The cover of a bench hot plate rests on a 270 mm square tray rim, over wafer stops that rise 4 mm above it, and holds a centred 186 x 150 x 3 mm pane whose edge tape laps 7 mm and whose fixings hang 12 mm below the ceiling. From its centre and lower edge, the pivot is 143 mm back and 3 mm up, on two 3 mm arms with outer faces 268 mm apart; two M4 handle screws enter its right side 91 and 103 mm forward and 14 mm up, and an M4 earth screw its rear 35 mm left. The knob, 256 mm from the pivot and 165 mm right of centre, must lift it with at most 20 N against hinge friction equal to its weight's moment, including 0.73 kg of attached parts; it meets 110 °C, solvent vapour and isopropanol, and 300 are made yearly.

Weight decides the sheet. In 1 mm stainless 304 the shell weighs 0.6 kg, so the whole cover has a moment of 1.33 × 9.81 × 0.143 = 1.87 N m. With 1.9 N m of hinge friction, lifting takes 3.77 / 0.256 = 14.7 N. Sheet of 2 mm, with friction to match, would need 21 N.

Laser and brake make the box without dies of its own, which 300 a year would hardly repay. The rear wall stops 3.2 mm short of each side wall's inner face, so the arms pass its ends. The knob pulls at one side and twists the box by 14.7 N × 0.165 m = 2.4 N m; its corners are therefore welded once the arms are in.

The height of 25 mm leaves 24 − 12 − 4 = 8 mm between the pane's fixings and the wafer stops. The 166 x 130 mm opening leaves 10 mm of steel over each edge of the pane, which covers the 7 mm of tape. A 5.4 mm hole in the rear wall takes a pressed-in nut for the earth screw.

The model, in CadQuery:

```python
"""Lid, drawn upside down: z = 0 is its outer top face, its lower edge is at z = 25, and +y points to the front."""

import math

import cadquery as cq

THIN = 1  # sheet thickness
PLAY = 0.2
HEAD = 270
LID_H, WINDOW, WINDOW_R = 25, (166, 130), 6
ARM_T = 3
STRAP_X = 35
BLOCK_SCREWS = [(10, 0), (22, 0)]
KNOB_Y = -113
KNOB_H = 14
CLEAR = {3: 3.4, 4: 4.5, 5: 5.5}
CLINCH = {4: (5.4, 7.9, 2), 6: (8.7, 11, 4)}  # shank, body, height
DECK = HEAD - 2 * (THIN + PLAY)


def folded(width, depth, t, sides, ends, last=None):
    """A floor with four walls bent up at a radius of t; sides and ends are (length, height)."""
    box = cq.Workplane("XY").box(width - 4 * t, depth - 4 * t, t, centered=(True, True, False))
    walls = zip((width, depth) * 2, (depth, width) * 2, (sides, ends, sides, last or ends))
    for turn, (out, span, (length, height)) in enumerate(walls):
        centre = out / 2 - 2 * t
        s = math.sqrt(0.5)
        bend = (
            cq.Workplane("XZ")
            .moveTo(centre, 0)
            .threePointArc((centre + 2 * t * s, 2 * t * (1 - s)), (centre + 2 * t, 2 * t))
            .lineTo(centre + t, 2 * t)
            .threePointArc((centre + t * s, t * (2 - s)), (centre, t))
            .close()
            .extrude(min(length, span - 4 * t) / 2, both=True)
        )
        wall = (
            cq.Workplane("XY", origin=(centre + 1.5 * t, 0, 2 * t))
            .box(t, length, height - 2 * t, centered=(True, True, False))
        )
        for piece in (bend, wall):
            box = box.union(piece.rotate((0, 0, 0), (0, 0, 1), 90 * turn))
    return box


def lapped_box(size, height, last=None):
    """End walls of the full width cover the edges of the side walls."""
    return folded(size, size, THIN, (size - 2 * (THIN + PLAY), height), (size, height), (last or size, height))


window = cq.Workplane("XY").rect(*WINDOW).extrude(THIN).edges("|Z").fillet(WINDOW_R)

strap_hole = (
    cq.Workplane("XZ", origin=(-STRAP_X, -HEAD / 2, LID_H / 2))
    .circle(CLINCH[4][0] / 2)
    .extrude(2 * THIN, both=True)
)

handle_holes = (
    cq.Workplane("YZ", origin=(HEAD / 2, -KNOB_Y, LID_H - KNOB_H))
    .pushPoints([(-x, -y) for x, y in BLOCK_SCREWS])
    .circle(CLEAR[4] / 2)
    .extrude(2 * THIN, both=True)
)

lid = (
    lapped_box(HEAD, LID_H, DECK - 2 * ARM_T)  # the hinge arms pass the ends of the rear wall
    .cut(window)
    .cut(strap_hole)
    .cut(handle_holes)
)

result = lid
```
